A sliding bar opens the latch that holds an underwater vehicle in its launcher. This part stands on the bar: an actuator pushes it aft to open, and a spring pushes it back.

- Bar: stainless steel, 46 mm wide and 5 mm thick. It may be tapped, but nothing may stick out below it.
- Actuator rod: axis 23 mm above the bar. An 8 mm rod ends in a shoulder and 12 mm of M6 × 1 thread.
- Spring: 24 mm outside, on the same axis, behind the part. It must be kept central, and needs at least 30 mm of length when the latch is open.
- Latch closed, the spring's far seat is 85 mm behind the rod's shoulder. The bar travels 30 mm towards it.
- Load: 300 N along the axis.
- Splashed and dipped in sea water.
- 20 a year.

The push acts 23 mm above the bar, so the lug has to resist tipping: 300 × 23 = 6.9 N m. I mill it from 6061 plate as a plain block, 32 mm wide, 41 mm high and 24 mm long.

Two M4 screws go down through its full height into the bar, 20 mm apart. They stand 8 mm behind the front face, so when the actuator pushes aft they hold on a 16 mm lever and carry about 215 N each. Screws of 45 mm end 1 mm short of the bar's underside.

An M6 thread runs through the block on the rod's axis. Its 21 mm takes the rod's 12 mm with room to spare. In the aft face a pocket, 25 mm across and 3 mm deep, centres the spring. With the latch open, 85 − 30 − 24 + 3 = 34 mm is left for the spring. The block is anodised, as it sits on stainless steel in salt water.

The part in FreeCAD (millimetres):

```python
"""Latch lug, lying on its front face: x to starboard from its middle, y up from the bar, z aft from the rod's shoulder."""

import FreeCAD as App
import Part
from FreeCAD import Vector

CLEAR = {3: 3.4, 4: 4.5, 5: 5.5, 6: 6.6, 8: 9}  # ISO 273 medium
LATCH_Y = -62
LATCH_T = 5
BRIDGE_H = 46
RAM_Z = 28
LUG_X = 690
LUG_T = 24
LUG_W = 32
SPRING_D = 24
SPRING_SEAT = 3

SIDES = (-1, 1)
over = 0.2

LUG_SCREWS = [(LUG_X - 4, LATCH_Y + way * 10) for way in SIDES]
LUG_H, LUG_RAM = BRIDGE_H - LATCH_T, RAM_Z - LATCH_T
LUG_FACE_HOLES = [
    Part.makeCylinder((SPRING_D + 1) / 2, SPRING_SEAT + over, Vector(0, LUG_RAM, LUG_T - SPRING_SEAT)),
    Part.makeCylinder(6 / 2, LUG_T + over, Vector(0, LUG_RAM, -over)),
]
LUG_EDGE_HOLES = [
    Part.makeCylinder(CLEAR[4] / 2, LUG_H + 2 * over, Vector(y - LATCH_Y, -over, x - LUG_X + LUG_T / 2), Vector(0, 1, 0))
    for x, y in LUG_SCREWS
]


def make_latch_lug():
    lug = Part.makeBox(LUG_W, LUG_H, LUG_T, Vector(-LUG_W / 2, 0, 0))
    corners = [e for e in lug.Edges if e.BoundBox.ZLength > LUG_T / 2]
    lug = lug.makeFillet(1, corners)
    return lug.cut(LUG_FACE_HOLES + LUG_EDGE_HOLES).removeSplitter()


result = make_latch_lug()
Part.show(result)
```
